A small toothed wheel on a vertical 12 mm shaft has no flange of its own, and its belt would climb off upward. Please design the ring that stops it.

Heights are from the wheel's upper face. The belt's edge runs 1 mm below that face, and its back wraps the wheel at 27.5 mm diameter. A 6001 bearing begins at 6 mm; its inner ring is 17 mm across and is all that may be touched. A fixed steel plate fills the space from 2 to 6 mm, with a 25 mm hole round the shaft.

The ring turns with the shaft and sits in a stack that an M6 screw clamps with up to 8 kN, so it also sets the distance from wheel to bearing. 1,500 a year, indoors.

The ring does two jobs, so it has two diameters. A rim of 29 mm reaches 0.75 mm past the belt's back and stops its edge. It is 1.5 mm thick, which leaves 0.5 mm to the fixed plate. A hub of 15.5 mm then rises through the plate's hole to 6 mm and meets only the bearing's inner ring.

The clamp force goes through the hub's end face. After 0.3 mm chamfers this is 50 mm², so 8 kN presses with 160 MPa. That rules out plastic and suits steel.

It is plain round work, turned from 11SMnPb30 bar with the bore at the shaft's 12 mm, and blackened. The chamfer on the rim also keeps a sharp corner away from the belt.

CAD program (CadQuery, mm):

```python
"""Belt guide."""

import cadquery as cq

OVER_UP = 10
PLATE = 4
SHAFT_LOW = 155
COLLAR_T = 10
TOOL_END = 30
SPLINE_NUT_L = 59
NUT_PILOT = 4.5
SPLINE_BUFFER = 2
SPLINE_NUT_END = SHAFT_LOW + TOOL_END + COLLAR_T + OVER_UP + SPLINE_BUFFER
SPLINE_NUT_TOP = SPLINE_NUT_END + SPLINE_NUT_L
PULLEY_W = 12
PINION_RIM = 29  # diameter of the rim that stops the belt's edge
LOW_POST_TOP = 275.5
LOW_PLATE_TOP = LOW_POST_TOP + PLATE
SECOND_PULLEY_Z = SPLINE_NUT_TOP - NUT_PILOT
BEARING = (12, 28, 8)

GUIDE_H = LOW_PLATE_TOP - SECOND_PULLEY_Z - PULLEY_W

result = (
    cq.Workplane("XY")
    .circle(PINION_RIM / 2)
    .extrude(1.5)
    .faces(">Z")
    .edges()
    .chamfer(0.3)
    .faces(">Z")
    .workplane()
    .circle(7.75)
    .extrude(GUIDE_H - 1.5)
    .faces(">Z")
    .workplane()
    .hole(BEARING[0])
    .faces("<Z or >Z")
    .edges()
    .chamfer(0.3)
)
```
